The filler cap of a drone's 30 L spray tank must not leak when the machine tilts. Design the seal between cap and neck.

- Neck: 85 mm outside with a 2.5 mm edge radius, 70 mm bore, flat rim.
- A strainer hangs in the neck. Its flange, 74 mm across and 1.2 mm thick, lies on the same rim.
- Cap: flat inside, with an 86.2 mm bore at its floor. Done up, it is drawn 1.6 mm above the rim.
- The seal must stay in the cap when the cap comes off, many times a day.
- Pesticides, solvents and fertiliser, with almost no pressure.
- 5,000 a year, plus spares.

Pesticide carriers include solvents that swell common rubbers, so the material is FKM. With almost no pressure to hold, a flat ring cut from sheet is enough.

It is 2 mm thick. To squeeze it to 1.6 mm, a fifth, is more than a hand can do: FKM of 70 Shore A takes about 1.5 MPa for that, or 900 N on the 610 mm² where it seals, and friction in the thread and under the ring makes that some 20 N m. A hand gives about 8 N m, so the cap stops about 1.85 mm above the rim. The ring then presses with 0.6 MPa, which still seals between flat faces with almost no pressure.

The inside diameter is 75 mm, just outside the strainer's 74 mm flange. A smaller hole would lay the ring on the flange, and liquid could pass underneath. The neck's flat ends at 80 mm, where its edge radius begins, so the ring seals on a band 2.5 mm wide.

The ring must hold in the cap without glue, so that the user can still pull it out to clean or replace it. A light press of 0.3 mm in the cap's bore wouldn't do: a ring cut from sheet varies by about 0.5 mm either way, and the moulded cap varies too, so some rings would be loose and drop out. I therefore ask the cap's designer for a groove at the cap's floor, 88.2 mm across and 2.4 mm high. The ring measures 88.5 mm outside to suit, and the 86.2 mm bore below the groove holds it in: even a ring of 88 mm reaches 0.9 mm beyond the bore all round. It needs that groove, for in the plain bore it would buckle.

The model, in build123d:

```python
"""Cap gasket."""

import math
from functools import cache
from build123d import *

Z = Vector(0, 0, 1)


def rect(u0, u1, v0, v1, r=0):
    return [(u0, v0, r), (u1, v0, r), (u1, v1, r), (u0, v1, r)]


NECK_D = 85
THREAD_PLAY = 0.6
CAP_BORE = NECK_D + 2 * THREAD_PLAY
GASKET_GROOVE_D = CAP_BORE + 2  # at the cap's floor; the bore below it holds the ring in
CAP_GASKET = (GASKET_GROOVE_D + 0.3, 75, 2)


def outline(points, grow=0):
    """A sketch through (u, v) or (u, v, corner radius), offset outward by grow."""
    spots = [Vector(p[0], p[1]) for p in points]
    hand = math.copysign(1, sum(a.cross(b).Z for a, b in zip(spots, spots[1:] + spots[:1])))
    bends = []
    for k, spot in enumerate(spots):
        come, go = (spot - spots[k - 1]).normalized(), (spots[(k + 1) % len(spots)] - spot).normalized()
        turn = hand * math.atan2(come.cross(go).Z, come.dot(go))
        out = (come + go).normalized().cross(Z) * hand
        spot += out * (grow / math.cos(turn / 2))
        if len(points[k]) > 2 and points[k][2]:
            r = max(points[k][2] + grow * math.copysign(1, turn), 0.2)
            leg, rise = r * abs(math.tan(turn / 2)), math.copysign(r / math.cos(turn / 2) - r, turn)
            bends.append([spot - come * leg, spot - out * rise, spot + go * leg])
        else:
            bends.append([spot])
    edges = []
    for bend, following in zip(bends, bends[1:] + bends[:1]):
        if len(bend) > 1:
            edges.append(Edge.make_three_point_arc(*bend))
        edges.append(Edge.make_line(bend[-1], following[0]))
    return Face(Wire(edges))


def turned(profile, along="z", mode=Mode.ADD):
    """Feature: a profile of (radius, length) revolved about an axis."""
    if along == "z":
        revolve(Plane.XZ * outline(profile), Axis.Z, mode=mode)
    else:
        revolve(outline([(p[1], p[0], *p[2:]) for p in profile]), Axis.X, mode=mode)


@cache
def ring(outer, inner, height):
    with BuildPart() as part:
        turned(rect(inner / 2, outer / 2, 0, height))
    return part.part


result = ring(*CAP_GASKET)
```
